A lever inside a firefighting robot's dry side bay turns each leg through 70° when an electric rod pushes or pulls it with up to 3,000 N. It sits on the leg shaft's 19 mm square, which is 9.58 mm long between a shoulder and a retaining ring and has two faces square to the leg's line. The rod's pin is 8 mm in diameter, 40 mm from the shaft's axis, on a line 36° from the leg toward the middle of the robot. The pin is held in a fork with a 9.9 mm slot. Make 480 a year.

The shaft's square and the fork's slot both suit a plate of 9.53 mm, so the lever can be a flat profile with no machined bosses. The square leaves such a plate only 0.05 mm, though, and rolled plate varies by a few tenths, which could keep the retaining ring out of its groove. I therefore laser-cut the lever from 10 mm S355, grind both faces down to a thickness of 9.50 to 9.53 mm, and zinc plate it, which adds about 0.02 mm.

At 40 mm the rod gives 3,000 N × 0.04 m = 120 N m. The outline wraps a 19 mm radius round the shaft and a 9.5 mm radius round the pin, with straight sides between them.

The weakest section runs through the square's corners, 26.9 mm apart. Its modulus is 9.53 × (38³ − 26.9³) / (6 × 38) = 1,480 mm³, so the stress is about 81 MPa, far below the steel's 355.

A laser-cut edge is too rough for either fit. The square is therefore broached, turned 36° from the lever's line, and the pin hole is reamed to 8 mm. A shallow countersink on both faces leads the shaft in.

The model, in CadQuery:

```python
"""Crank. The origin is on the shaft's axis, midway through the plate; x points away from the robot's middle and y up."""

import math
import cadquery as cq

T10 = 9.53
PIVOT_Z = 190
AXLE_OUT = 55
TYRE_R = 77.5
AXLE_DOWN = PIVOT_Z - TYRE_R
LEG_ANGLE = math.degrees(math.atan2(AXLE_OUT, AXLE_DOWN))
SQUARE = 19
CRANK_R = 40
CRANK_ANGLE = -10
SHAFT_END_R = 19
TIP_END_R = 9.5


def polar(radius, degrees, centre=(0, 0)):
    return (
        centre[0] + radius * math.cos(math.radians(degrees)),
        centre[1] + radius * math.sin(math.radians(degrees)),
    )


ALONG_ARM = LEG_ANGLE - 90  # turns x along the leg, away from the shaft

way = CRANK_ANGLE - 90
tip = polar(CRANK_R, way)
touch = math.degrees(math.acos((SHAFT_END_R - TIP_END_R) / CRANK_R))

# Two round ends joined by tangents, with the hole at the tip
crank = (
    cq.Workplane("XY")
    .moveTo(*polar(SHAFT_END_R, way - touch))
    .lineTo(*polar(TIP_END_R, way - touch, tip))
    .threePointArc(polar(TIP_END_R, way, tip), polar(TIP_END_R, way + touch, tip))
    .lineTo(*polar(SHAFT_END_R, way + touch))
    .threePointArc(polar(SHAFT_END_R, way + 180), polar(SHAFT_END_R, way - touch))
    .close()
    .moveTo(*tip)
    .circle(8 / 2)
    .extrude(T10 / 2, both=True)
)

square = (
    cq.Workplane("XY")
    .box(SQUARE, SQUARE, T10)
    .rotate((0, 0, 0), (0, 0, 1), ALONG_ARM)
)

# Lead-ins: 90 degree countersinks on both faces
lead_in = cq.Workplane(
    obj=cq.Solid.makeCone(
        (SQUARE + 2) / 2 - 2, (SQUARE + 2) / 2, 2, pnt=cq.Vector(0, 0, T10 / 2 - 2)
    )
)

result = crank.cut(square).cut(lead_in).cut(lead_in.mirror("XY"))
```
